Three status lamps sit on a small circuit board behind an equipment front panel. One part must bring their light to the face and close the opening.

- Datum: the panel's front face and the opening's centre.
- Opening: 5.5 x 47 mm, through a 2.2 mm wall.
- The board's front face lies 7 mm behind the panel's face, and is screwed on after this part is in place.
- Lamps on the long axis at 0 and ±16 mm, up to 1.2 mm high.
- Screw bosses, 4.6 mm across, at ±27.5 mm on the same axis; behind the wall 12 mm of width is free.
- Flush with the face, and unable to fall out either way.
- Indoor use; 50,000 a year.

Clear polycarbonate, injection moulded in one piece, does all of this without a fastener.

The pane is 5.1 x 46.6 mm, which leaves 0.2 mm round it in the opening, and 2.2 mm thick, so it ends flush. Behind it a 1.2 mm flange, 7.5 x 49 mm, overlaps the wall by 1 mm on every side and stops the part from coming out forwards. The flange still ends 0.7 mm short of the bosses.

Two feet, 3.6 mm long, reach back to the board. They stand at ±8 mm, midway between the lamps, so they land on free board. Once the board is screwed on, the window is trapped.

Over each lamp a 3 mm light pipe reaches 2 mm back from the flange. It ends 1.6 mm above the board, 0.4 mm clear of the tallest lamp. Pane and feet have 1° of draft and the pipes 2°, so a plain two-part mould releases them.

The part in CadQuery (millimetres):

```python
"""Lamp window. x = y = 0 is the opening's centre; z points to the front, and the panel's front face is at z = 13 (PANEL_D)."""

import cadquery as cq

PANEL_D = 13
WALL = 2.2
DRAFT = 1
LAMP_WINDOW = (5.5, 47)
LAMP_PITCH = 16
LAMP_BOARD = (14, 61, 1.6)
LAMP_BOARD_Z = 4.4
ON_BASE = (True, True, False)

flange_z, board = PANEL_D - WALL - 1.2, LAMP_BOARD_Z + LAMP_BOARD[2]
flange = cq.Workplane("XY", origin=(0, 0, flange_z)).box(
    LAMP_WINDOW[0] + 2, LAMP_WINDOW[1] + 2, 1.2, centered=ON_BASE
)
pane = (
    cq.Workplane("XY", origin=(0, 0, PANEL_D - WALL))
    .rect(LAMP_WINDOW[0] - 0.4, LAMP_WINDOW[1] - 0.4)
    .extrude(WALL, taper=DRAFT)
)
# light pipes
pipes = (
    cq.Workplane("XY", origin=(0, 0, flange_z))
    .rarray(1, LAMP_PITCH, 1, 3)
    .circle(1.5)
    .extrude(-2, taper=2 * DRAFT)
)
# feet on the lamp board
feet = (
    cq.Workplane("XY", origin=(0, 0, flange_z))
    .rarray(1, LAMP_PITCH, 1, 2)
    .rect(LAMP_WINDOW[0], 1.5)
    .extrude(board - flange_z, taper=DRAFT)
)
window = flange.union(pane).union(pipes).union(feet)

result = window
```
